Batteries and electronics of an underwater vehicle ride in dry housings at 300 m, where the sea presses with 3 MPa from outside. This piece is the housing's body between two end caps, whose flanges are 184 mm across and stand 398 mm apart. Each cap has a spigot for a 164 mm bore, 24 mm long, with two O-rings of 3.5 mm cord, and is held by six M4 screws on a 172 mm circle that reach 10 mm into the body. Through these screws the zinc anode on each cap protects the body too. The battery inside is 161 mm across; in the electronics' housings a ring 162 mm across carries the far end of the equipment tray in the bore. The caps are opened for service, and the rings must go back in uncut. 24 are needed a year.

Outside pressure asks for a round, even wall. I use 6061-T6 tube, 180 mm outside and 163 mm inside, which leaves the battery 1 mm all round and the tray's ring 0.5 mm. An extruded bore is not true enough for that, so the tube is bought with a 10 mm wall and bored right through. Each end is faced and bored for its seals on the lathe, then tapped in a jig, and the tube is hard anodised against the sea. The M4 threads are plugged meanwhile and stay bare, so that the screws connect the tube to the caps' anodes.

Where the seal bore thins the wall to 8 mm, the stress is 2 × 3 × 90²/(90² − 82²) = 35 MPa. It is highest beside the M4 threads, which take half of that wall: 3 × 90/4 = 68 MPa on average, and about 2.2 times that, 150 MPa, at the holes' edges. 6061-T6 yields at 240 MPa. A long tube with this 8.5 mm wall buckles at about 2 × 69,000/0.91 × (8.5/171.5)³ = 18 MPa, six times the load.

The 164 mm seal bores are 28 mm deep, 4 mm more than the spigots. A lead-in of 20° opens each mouth to 165.8 mm, so the rings are squeezed gradually. The M4 threads, 12 mm deep, lie in the middle of the 8 mm wall, with 2 mm on each side below the lead-in.

CAD program (CadQuery, mm):

```python
"""Pressure tube."""

import cadquery as cq

RAIL_IN = 220
TUBE_OD, TUBE_ID, SEAL_BORE, SEAL_DEPTH = 180, 163, 164, 28
CAP_FLANGE = 20
SHIM = 1
CAP_FACE = RAIL_IN - SHIM
TUBE_LENGTH = 2 * (CAP_FACE - CAP_FLANGE)
CAP_PCD = 172
PITCH = {3: 0.5, 4: 0.7, 5: 0.8, 6: 1, 8: 1.25, 12: 1.5, 16: 1.5, 20: 1.5}


def section(*points):
    """Half a section, radius and height, revolved about Z."""
    return cq.Workplane("XZ").polyline(points).close().revolve(360, (0, 0), (0, 1))


def tapped(d, thread):
    """A tapped hole, drilled two and a half pitches past its thread."""
    r = tap_drill(d) / 2
    depth = thread + 2.5 * PITCH[d]
    return section((0, 2), (d / 2, 2), (d / 2, -thread), (r, -thread), (r, -depth), (0, -depth - 0.6 * r))


def tap_drill(d):
    return round(d - PITCH[d] + 0.01, 1)


end, seat, out = TUBE_LENGTH / 2, SEAL_BORE / 2, TUBE_OD / 2
half = [(TUBE_ID / 2, end - SEAL_DEPTH - 2), (seat, end - SEAL_DEPTH), (seat, end - 2.5), (seat + 0.9, end), (out - 0.5, end), (out, end - 0.5)]  # 20 degree lead-in
tube = section(*half, *((r, -z) for r, z in half[::-1]))

tube_bore = tapped(4, 12).val()
for k in (1, -1):
    face = cq.Plane(origin=(0, 0, k * end), xDir=(1, 0, 0), normal=(0, 0, k))
    bores = cq.Workplane(face).polarArray(CAP_PCD / 2, 0, 360, 6).eachpoint(lambda loc: tube_bore.moved(loc))
    tube = tube.cut(bores)

result = tube
```
